Damping force in this shock absorber comes from stacks of flexible discs that cover three ports in a piston face and bend away under oil pressure. The ports lie between 6.4 and 9.4 mm radius, the piston is 24.6 mm across, the discs centre on a 7.96 mm shank, and the stack bends about a 10.2 mm support washer behind it. About 1.9 MPa must lift the stack in ordinary riding, many times a minute for years in oil, and with seven alike in each of two stacks the yearly need is 420,000.

Repeated bending calls for spring steel, and 420,000 flat rings a year call for blanking from strip, then tumbling to take off the burrs.

The disc is 21 mm across. That covers the ports with 1.1 mm to spare all round and stays well inside the piston's edge. Its 8.1 mm hole leaves 0.14 mm on the shank, enough to drop on freely and still lie central.

Thickness is 0.2 mm, used seven deep. Bending stiffness grows with thickness cubed, so one disc as stiff as seven would be 0.2 × ∛7 = 0.38 mm thick. At the same lift its surface stress would be 1.9 times as high, because stress grows with thickness. The thin stack therefore lasts longer, and the force can be tuned by adding or removing one disc.

The part in CadQuery (millimetres):

```python
"""Shim."""

import cadquery as cq

SHIM = (21, 0.2)
SHIM_BORE = 8.1


def make_washer(d, t, hole=SHIM_BORE):
    return cq.Workplane("XY").circle(d / 2).circle(hole / 2).extrude(t)


result = make_washer(*SHIM)
```
